- Carries the pull of a hip belt past a thin sheet-metal cover to the frame of a walking trainer.
- Datum: the inboard face of a 5 mm steel back plate, which has a 12.2 mm hole on the part's axis.
- The cover's sheet starts 135.8 mm inboard of that face, and rests on the part's end.
- An M8 bolt holds the belt's anchor and the cover to that end. It enters by 12.2 mm.
- Between 30 and 36 mm from the datum, the edges of a drive plate lie 13 mm from the axis.
- The belt pulls down with 500 N, 139.5 mm from the datum.
- Enclosed, dry. 400 needed each year.

The part is a cantilever, and bending at the back plate sizes it: 500 N × 139.5 mm = 70 N·m. A bar of 18 mm diameter sees 70 N·m / 573 mm³ = 122 MPa there, next to the weld, and its end sinks by about 0.4 mm. It also passes the drive plate with 4 mm to spare, enough if the weld leaves it leaning a little.

Bright S355 bar already has the diameter, so it is only sawn to length and worked at its ends. One end is turned down to a 12 mm pilot, 4.5 mm long. The pilot finds the hole in the back plate and holds the post in place for welding, and it stays 0.5 mm below the plate's far face.

The other end is tapped M8, 16 mm deep, so the bolt's 12.2 mm cannot bottom. The shoulder-to-end length is 135.8 mm, which lets the cover lie on solid steel when the bolt is tightened. The thread is masked from the coating.

The part in build123d (millimetres):

```python
"""Belt post."""

import math
from build123d import *

TUBE_W = 50
COVER_T = 1.2
EDGE = 0.5  # lead-in on turned ends
TRACK = 357  # middle of each tower from the centre plane
TOWER_IN = TRACK - TUBE_W / 2
BOX_IN, BACK_T = 190, 5
BACK_Y = TOWER_IN - BACK_T
BELT_POST_D, BELT_POST_L, BELT_POST_TAP, BELT_PILOT = 18, BACK_Y - BOX_IN - COVER_T, 16, (12, 4.5)


def outline(*corners):
    """A face through corners (x, y) or (x, y, radius)."""
    face = Face(Wire.make_polygon([c[:2] for c in corners]))
    for x, y, radius in (c for c in corners if len(c) > 2):
        face = face.fillet_2d(radius, [min(face.vertices(), key=lambda v: math.hypot(v.X - x, v.Y - y))])
    return face if face.normal_at().Z > 0 else -face


def turned(*profile):
    """Half section of a turned piece, through (radius, z)."""
    return Plane.XZ * outline(*profile)


BELT_POST_PROFILE = [(0, -BELT_PILOT[1]), (BELT_PILOT[0] / 2 - 1, -BELT_PILOT[1]), (BELT_PILOT[0] / 2, 1 - BELT_PILOT[1]), (BELT_PILOT[0] / 2, 0), (BELT_POST_D / 2 - EDGE, 0), (BELT_POST_D / 2, EDGE),
                     (BELT_POST_D / 2, BELT_POST_L - EDGE), (BELT_POST_D / 2 - EDGE, BELT_POST_L), (0, BELT_POST_L)]

# Takes the belt's load past the cover: its pilot stands in the back plate, to which it is welded
with BuildPart() as post:
    revolve(turned(*BELT_POST_PROFILE), Axis.Z)
    with Locations((0, 0, BELT_POST_L)):
        Hole(8 / 2, BELT_POST_TAP)

result = post.part
```
